When no controller is fitted, the sloping dock of a surveying instrument needs a cover to keep knocks and dirt off its contacts. Distances run down the slope from a line 2 mm above the free edge of the dock's lip.

1. The dock's face is 122 mm wide and runs from 2 to 59.5 mm. Sealing is done elsewhere.
2. At the top the dock has a lip, 2.2 mm thick, with a free edge at 2 mm and open space behind it.
3. At the bottom a springy latch, 17 mm wide, stands out from the dock in the middle. Its arm lies between 62.4 and 63.9 mm. Its barb points up the slope to 60.9 mm and holds whatever lies under it, up to 2.2 mm above the dock's face.
4. It goes on and comes off with one gloved hand, without tools, many times a day.
5. Outdoor use, −20 to +50 °C; 500 a year.

Hook at the top, latch at the bottom: the cover hangs on the lip, swings in and snaps shut. That suits one hand and needs no loose parts.

It is a PC-ABS moulding, 127 mm wide and 62.6 mm long, with 2.2 mm walls. Side skirts 4.5 mm deep reach round the lower half of the dock and centre it. Two hooks, each 4 mm wide, reach 1.9 mm under the lip with 0.3 mm of play. Above each is a small window, through which the mould's cavity forms the hook, so no slide is needed.

The lower edge lies at 62 mm under the barb, which so holds it by 1.1 mm. There the outer edge stays square over 19 mm to give the barb a firm land. A finger loop, 29 mm wide, stands out round the latch, whose arm passes through the loop's 22 × 5 mm opening.

CAD program (build123d, mm):

```python
"""Dock cover, in the coordinates of the slope.

The origin lies in the plane of the dock's face, in the middle of the line that the brief measures from.
y runs up the slope, so the brief's distances are negative here; z points out of the dock.
"""

from functools import cache
from build123d import *

CUT = Mode.SUBTRACT
DRAFT = 1
DOCK_L = 59.5
DOCK_T = 2.2
LID_W, LID_SKIRT, LID_STEP = 127, 4.5, -30  # the cover's side skirts begin at the step
LIP_END = -2
HOOK_X, HOOK, HOOK_PLAY = 58.5, (4, 2.3), 0.3


def outline(corners):
    """A polygon through (x, y), or (x, y, radius) where the corner is round."""
    with BuildSketch() as sketch:
        Polygon(*[c[:2] for c in corners], align=None)
        for x, y, radius in (c for c in corners if len(c) > 2):
            fillet(sketch.vertices().sort_by_distance((x, y, 0))[0], radius)
    return sketch.sketch


def oblong(width, height, radius=0.0, at=(0, 0)):
    with BuildSketch() as sketch, Locations(at):
        RectangleRounded(width, height, radius) if radius else Rectangle(width, height)
    return sketch.sketch


def prism(sketch, z0, z1, plane=Plane.XY, taper=0.0, mode=Mode.ADD):
    """Extrudes from z0 to z1; with a taper it narrows toward z1."""
    if z1 < z0 and taper:
        plane, sketch, z0, z1 = Plane(plane.origin, plane.x_dir, -plane.z_dir), sketch.mirror(Plane.XZ), -z0, -z1
    for face in (plane.offset(z0) * sketch).faces():
        face = face if face.normal_at().dot(plane.z_dir) > 0 else -face
        extrude(face, z1 - z0, taper=taper, mode=mode)


def block(x0, x1, y0, y1, z0, z1, plane=Plane.XY, mode=Mode.ADD):
    add(plane.location * Solid.make_box(abs(x1 - x0), abs(y1 - y0), abs(z1 - z0), Plane((min(x0, x1), min(y0, y1), min(z0, z1)))), mode=mode)


def top_edges(part):
    return part.faces().sort_by(Axis.Z)[-1].outer_wire().edges()


def lid_body(inset):
    """The dock's cover, in the coordinates of the slope."""
    length = DOCK_L + 3.1 - 2 * inset
    with BuildPart() as body:
        prism(oblong(LID_W - 2 * inset, length, 3.2 - inset, (0, length / 2 - DOCK_L - 2.6 + inset)), -LID_SKIRT, DOCK_T - inset, taper=DRAFT)
        if not inset:
            fillet(top_edges(body), 1.6)
            prism(oblong(19, 4, at=(0, -DOCK_L - 0.6)), -LID_SKIRT, DOCK_T, taper=DRAFT)  # the land that the latch catches
    return body.part


def hook_outlines(grow=0.0):
    return [oblong(HOOK[0] + grow, HOOK[1] + grow, at=(s * HOOK_X, 0.5 - DOCK_T - HOOK[1] / 2)) for s in (1, -1)]


def hook_windows():
    with BuildPart() as windows:
        for sketch in hook_outlines(0.3):
            prism(sketch, DOCK_T + 0.5, -DOCK_T - HOOK_PLAY, taper=DRAFT)
    return windows.part


def skirt_gaps():
    """Where the cover has no side skirts."""
    with BuildPart() as gaps:
        prism(outline([(LID_STEP - 2, -LID_SKIRT), (LIP_END - 1, -LID_SKIRT), (LIP_END - 1.5, 0), (LID_STEP, 0)]), -LID_W, LID_W, Plane.YZ)
        block(-LID_W / 2 + DOCK_T + 0.2, LID_W / 2 - DOCK_T - 0.2, -DOCK_L, 0, -LID_SKIRT, 0, mode=CUT)
        add(lid_body(0), mode=Mode.INTERSECT)
    return gaps.part


@cache
def make_dock_cover():
    with BuildPart() as lid:
        add(lid_body(0))
        add([lid_body(DOCK_T), skirt_gaps()], mode=CUT)
        for sketch in hook_outlines():
            prism(Pos(0, 0.1) * sketch, -LID_SKIRT, -DOCK_T - HOOK_PLAY)
        add(hook_windows(), mode=CUT)
        prism(oblong(29, 16, 4.5, (0, -DOCK_L - 2.5)), -LID_SKIRT, -1.5, taper=DRAFT)  # finger loop
        block(-15, 15, -DOCK_L - 0.45, -DOCK_L + 7, -LID_SKIRT - 1, -1, mode=CUT)
        prism(oblong(22, 5, 2, (0, -DOCK_L - 5.1)), -LID_SKIRT - 1, 0, mode=CUT)
    return lid.part


result = make_dock_cover()
```
